The head of a belt-hook press carries two hand levers and their linkage, and rocks on a 20 mm pin in the base.

Datum: that pin's axis and the middle plane, head upright.
- The base gives it a bay 38 mm wide. It rocks from 16° back to 3° forward, where a fixed vertical face 38 mm behind the axis, below the pin, must stop it.
- Lever pins (12 mm) at ±78 mm, 85 up; cam pins (12 mm) at ±35.5, 92 up; stop pins (8 mm) at ±59, 92 up. All run fore and aft.
- Levers and cams with their links are 30.2 mm thick, centred 55 ahead. The cams' heels need a stop 24 mm either side of the middle.
- A ratchet 20 mm wide hangs on a 12 mm cross pin, 44 behind and 70 up, and pushes up and forward with 10.6 kN. Its flat back, 25.1 behind, needs a seat that keeps it from swinging forward.
- A spring 10 mm across hangs down at the middle, 55 ahead, from an M12 × 1.5 screw.
- Struts push each cam up with 7.8 kN.
- A nameplate, 73 × 48 mm, goes on the front with two 2.5 mm grooved pins, at ±30 mm, 67 up.
- 2,000 a year.

All the pins must keep their places relative to each other under load, so one stiff casting carries them. Grey iron suits the bulk. It is sand-cast, parted on the middle plane, with draft to both sides and stock where it is machined.

Two cheeks hold every lever and cam pin at both ends, which keeps the pins in double shear. The gap is milled to 30.8 mm, 0.6 mm more than the linkage. The front cheek is 10 mm thick and the rear one 13 mm. Between them a web, 48 mm wide, joins the cheeks and stops the cams' heels.

A spine runs down to a hub 36 mm wide, which leaves 1 mm a side in the bay. The tail is 52 mm wide with a 20.6 mm fork for the ratchet, whose pin is held on both sides. A toe below the hub has a milled face, whose lower edge meets the base at the end of the travel. A 22 mm bore from below gives the hanging spring room to swing.

The model, in CadQuery:

```python
"""Head."""

import math
import cadquery as cq

DRAFT = 1  # on all sand castings
TIGHT = 0.02  # dowel holes are reamed so much under size
BAY = 38
RIB_Y = 158
MAIN = cq.Vector(120, 38)
MAIN_D = 20
MID, SLOT, CHEEK, BACK = -55, 30.8, 10, -26.5  # y of the levers' plane, and the cheeks about it
FACE = MID - SLOT / 2 - CHEEK
LEVER_Z, LEVER_X, END_R = 85, 78, 14
ARCHES = ((FACE, 23, 36), (FACE + CHEEK, 30, 36), (BACK, 47, 22))  # y, rise above and drop below the lever pins
BRIDGE, BRIDGE_Z, WEB, WEB_R = 28, 26, 24, 11  # half widths of the bridge, and of the web under it
HUB_W, HUB_R, TAIL_W, SPINE_W, FORK_W, FORK_Y = BAY - 2, 19, 52, 32, 20.6, 25
TOE, TOE_W = cq.Vector(RIB_Y - MAIN.x - 1.2, -19), 16  # the lower edge of its face meets the base at the end of the travel
CAM, STOP, TAIL = cq.Vector(35.5, 7), cq.Vector(59, 7), cq.Vector(44, 70)
PIN_D = 12
DOWEL_D = 8
HANGER_Z = LEVER_Z + 33
SPRING_ROOM, SPRING_ROOM_D = cq.Vector(MID - 5, LEVER_Z + 12), 22  # top of the bore in which the jaw spring swings
HANGER_M = 12  # M12 x 1.5: the jaw spring passes its core
PLATE_RIVET = cq.Vector(30, -18)


def polar(radius, angle):
    return cq.Vector(radius * math.cos(math.radians(angle)), radius * math.sin(math.radians(angle)))


def bearing(v):
    return math.degrees(math.atan2(v.y, v.x))


def acos(value):
    return math.degrees(math.acos(round(value, 12)))


def parted(half):
    """A half that stands on the parting plane, joined to its mirror image and set at x = 0."""
    return half.fuse(half.mirror("XY")).moved(cq.Location(cq.Plane.named("YZ")))


def drafted(circles, up):
    """The outline drawn anticlockwise round circles (x, y, radius), drawn up and down with draft;
    a negative radius is a hollow, 0 a corner."""
    inset = up * math.tan(math.radians(DRAFT))
    outs = []  # bearings of the normals of the straight sides
    for (xa, ya, ra), (xb, yb, rb) in zip(circles, circles[1:] + circles[:1]):
        step = cq.Vector(xb - xa, yb - ya)
        outs.append(bearing(step) - acos((ra - rb) / step.Length))

    faces, ends = [], []
    for (x, y, r), before, after in zip(circles, outs[-1:] + outs[:-1], outs):
        foot, top = cq.Vector(x, y, 0), cq.Vector(x, y, up)
        if r:
            start, turn = (before, after - before) if r > 0 else (after + 180, before - after)
            cone = cq.Solid.makeCone(abs(r), abs(r - inset), up, angleDegrees=turn % 360)
            side = cq.Workplane(obj=cone).faces("%CONE").val()
            faces.append(side.moved(cq.Location((x, y, 0), (0, 0, 1), start)))
            ends.append([(foot + polar(r, out), top + polar(r - inset, out)) for out in (before, after)])
        else:
            mitre = inset / math.cos(math.radians(after - before) / 2)
            ends.append([(foot, top - polar(mitre, (before + after) / 2))] * 2)
    for (_, a), (b, _) in zip(ends, ends[1:] + ends[:1]):
        faces.append(cq.Face.makeFromWires(cq.Wire.makePolygon([a[0], b[0], b[1], a[1]], close=True)))
    for z in (0, up):
        rim = [e for f in faces for e in f.Edges() if abs(e.Center().z - z) < 1e-6]
        faces.append(cq.Face.makeFromWires(cq.Wire.assembleEdges(rim)))
    return parted(cq.Solid.makeSolid(cq.Shell.makeShell(faces)))


def bore(at, along, d, depth, point=True):
    """A drilled hole from its mouth."""
    hole = (
        cq.Workplane("XZ")
        .polyline([(0, 0), (d / 2, 0), (d / 2, depth), (0, depth + 0.3 * d * point)])
        .close()
        .revolve(360, (0, 0, 0), (0, 1, 0))
    )
    return hole.val().moved(cq.Location(cq.Plane(origin=at, normal=along)))


def lens(y, rise, drop):
    """The outline of a cheek: two arcs between the round ends."""
    ends = []
    for high in (rise, -drop):
        radius = (LEVER_X**2 + high**2 - END_R**2) / (2 * (abs(high) - END_R))
        out = cq.Vector(LEVER_X, math.copysign(radius, high) - high).normalized() * END_R
        ends.append((LEVER_X + out.x, out.y))
    (a, b), (c, d) = ends, [(-px, py) for px, py in ends]
    return (
        cq.Workplane("XZ", origin=(0, y, LEVER_Z))
        .moveTo(*a)
        .threePointArc((0, rise), c)
        .threePointArc((-LEVER_X - END_R, 0), d)
        .threePointArc((0, -drop), b)
        .threePointArc((LEVER_X + END_R, 0), a)
        .wire()
        .val()
    )


def head_body():
    """Parted at x = 0, with stock on the hub and on the toe; the cheeks are finished."""
    flange = [(TAIL.x, TAIL.y, END_R), (-16, 85, 48), (-47, 122, 0), (-47, 110, 0), (-16, 85, -36), (9, 103, -6), (21, 60, 6)]
    toe = [(0, 0, HUB_R - 5), (TOE.x - 4, TOE.y, 6)]
    spine = [(0, 0, HUB_R - 2), (FORK_Y - 4, 30, 6), (FORK_Y - 4, 62, 6), (14, 110, 5), (-14, 122, 4), (-32, 116, 4), (-33, 70, 4), (-34.5, 40, -19)]
    block = [(FACE - 3, 0, 0), (BACK - 0.05, 0, 0), (BACK - 0.05, 150, 0), (FACE - 3, 150, 0)]
    hub_h = HUB_W / 2 + 2
    hub = cq.Solid.makeCone(HUB_R, HUB_R - hub_h * math.tan(math.radians(DRAFT)), hub_h)

    front, middle, back = [lens(*arch) for arch in ARCHES]
    body = (
        cq.Workplane(obj=cq.Solid.makeLoft([middle, back], True))
        .intersect(drafted(block, 100))
        .union(drafted(flange, TAIL_W / 2))
        .union(drafted(spine, SPINE_W / 2))
        .union(drafted(toe, TOE_W / 2))
        .union(parted(hub))
    )

    # the room of the levers, open to the front until the front cheek closes it
    for s in (1, -1):
        body = body.cut(
            cq.Workplane("YZ", origin=(s * BRIDGE, MID - 2.5, LEVER_Z)).rect(SLOT + 5, 100).extrude(s * 80)
        )
        body = body.cut(
            cq.Workplane("YZ", origin=(s * WEB, MID, LEVER_Z + BRIDGE_Z - 50))
            .rect(SLOT, 100)
            .extrude(s * 80)
            .edges("|X")
            .fillet(WEB_R)
        )
    body = body.union(cq.Workplane(obj=cq.Solid.makeLoft([front, middle], True)))

    for s in (1, -1):
        for at, d in ((cq.Vector(LEVER_X, 0), PIN_D), (CAM, PIN_D), (STOP, DOWEL_D - TIGHT)):
            body = body.cut(bore((s * at.x, FACE, LEVER_Z + at.y), (0, 1, 0), d, BACK - FACE, False))
        body = body.cut(bore((s * PLATE_RIVET.x, FACE, LEVER_Z + PLATE_RIVET.y), (0, 1, 0), 2.5, 6.5))
    body = body.cut(bore((0, MID, HANGER_Z), (0, 0, 1), 16, 10, False))
    body = body.cut(bore((0, MID, HANGER_Z), (0, 0, -1), HANGER_M, 20))
    body = body.cut(bore((0, SPRING_ROOM.x, 40), (0, 0, 1), SPRING_ROOM_D, SPRING_ROOM.y - 40))

    # the corner of spine, cheek and flange is rounded at -x only, and its mirror image set in at +x
    corner_y, corner_z = -16, 100
    corner = cq.Workplane("XY", origin=(10, corner_y - 16, corner_z)).box(18, 16, 24, centered=False)
    body = body.cut(corner)

    def is_root(edge):
        c = edge.positionAt(0.5)
        if c.x > 0 and (abs(c.y - corner_y) < 0.01 or abs(c.z - corner_z) < 0.01):
            return False
        return (c.z > 62.9 and c.y < 20) or (54 < c.z < 62 and c.y > 14) or math.hypot(c.y, c.z) < HUB_R + 0.01

    body = (
        body.faces("|X")
        .filter(lambda f: abs(abs(f.Center().x) - SPINE_W / 2) < 0.01)
        .edges()
        .filter(is_root)
        .fillet(2.5)
        .clean()
    )
    body = body.union(body.intersect(corner.mirror("YZ")).mirror("YZ"))

    for y, z, radius in ((-30.5, 61.5, 4), (FORK_Y + 2, 54.5, 2)):  # the throat, and under the tail

        def in_corner(edge):
            c = edge.positionAt(0.5)
            return abs(c.x) < SPINE_W / 3 and math.hypot(c.y - y, c.z - z) < 2

        body = body.edges().filter(in_corner).fillet(radius).clean()
    return body


head = head_body()
for s in (1, -1):
    head = head.cut(bore((s * HUB_W / 2, 0, 0), (s, 0, 0), 2 * HUB_R + 4, 5, False))
head = head.cut(
    cq.Workplane("XY", origin=(0, FORK_Y, TAIL.y)).box(FORK_W, 40, 120, centered=(True, False, True))
)
head = head.cut(
    cq.Workplane("XY", origin=(0, TOE.x, TOE.y)).box(2 * TOE_W, 10, 30, centered=(True, False, True))
)
for at, d in ((cq.Vector(0, 0), MAIN_D), (TAIL, PIN_D)):
    head = head.cut(bore((-TAIL_W, at.x, at.y), (1, 0, 0), d, 2 * TAIL_W, False))

result = head
```
